A thermal flow chip, 2 × 2 × 0.4 mm, must sit on the axis of a 16 mm oxygen pipe, flush with the surface that carries it, in gas passing at up to 35 m/s. Its support also carries five conductors out of the pipe: from the axis, it passes a steel holder whose flat end is at z 7 and whose slit is 7.2 mm long along the pipe and 1.1 mm wide, is sealed there with epoxy against 25 bar, and ends at z 22.5 under a header whose five pins, at 1.27 mm pitch, lap 3 mm down the chip's side. The yearly need is 3,000, for use at -10 to 55 °C.

The support has to insulate five conductors and live in oxygen, so I choose alumina, on which gold tracks and glaze can be fired. It is pressed across its thickness, and every feature is open to that direction.

The blade is 0.8 mm thick and 8 mm long in the flow. Both edges taper over 1.8 mm to 0.3 mm, which helps the gas stay attached and leaves 4.4 mm flat in the middle. A pocket 2.1 mm square and 0.4 mm deep takes the chip flush, with 0.4 mm of ceramic behind it. The blade ends 2 mm beyond the axis, so 0.95 mm remains below the pocket.

At z 7 the width drops to 6.4 mm. The tang passes the slit, and the shoulders overlap the holder by 0.4 mm on each side, so pressure pushes the blade against steel. The tang is wide enough for the five pins, which span about 5.5 mm.

CAD program (OpenSCAD, mm):

```openscad
// Sensor blade. Tapered edges and a flush chip keep the gas attached; the shoulders bear on the carrier. Its five fired gold tracks are left out.

$fn = 96;
eps = 0.01;

SEAT_Z = 15;
FLANGE_T = 4;
CARRIER_Z = SEAT_Z + FLANGE_T;
STEM_END = 7;
POST_H = 5;
SENSOR_Z = CARRIER_Z + POST_H;
HEADER_H = 1;
HEADER_GAP = 0.5;  // between the header's bar and the circuit board above it
BLADE_W = 8;
BLADE_T = 0.8;
BLADE_TIP = 2;
BLADE_TAPER = 1.8;
BLADE_EDGE = 0.3;
TANG_W = 6.4;
TANG_END = SENSOR_Z - HEADER_GAP - HEADER_H;
CHIP = 2;
CHIP_T = 0.4;
CHIP_PLAY = 0.1;

module blade_profile() {
    side = [
        [BLADE_W / 2, BLADE_EDGE / 2],
        [BLADE_W / 2 - BLADE_TAPER, BLADE_T / 2],
        [-BLADE_W / 2 + BLADE_TAPER, BLADE_T / 2],
        [-BLADE_W / 2, BLADE_EDGE / 2]
    ];
    polygon(concat(side, [for (p = side) -p]));
}

module blade() {
    pocket = CHIP + CHIP_PLAY;
    difference() {
        union() {
            translate([0, 0, -BLADE_TIP])
                linear_extrude(BLADE_TIP + STEM_END)
                    blade_profile();
            translate([-TANG_W / 2, -BLADE_T / 2, STEM_END])
                cube([TANG_W, BLADE_T, TANG_END - STEM_END]);
        }
        translate([-pocket / 2, -BLADE_T / 2 - eps, -pocket / 2])
            cube([pocket, CHIP_T + eps, pocket]);
    }
}

blade();
```
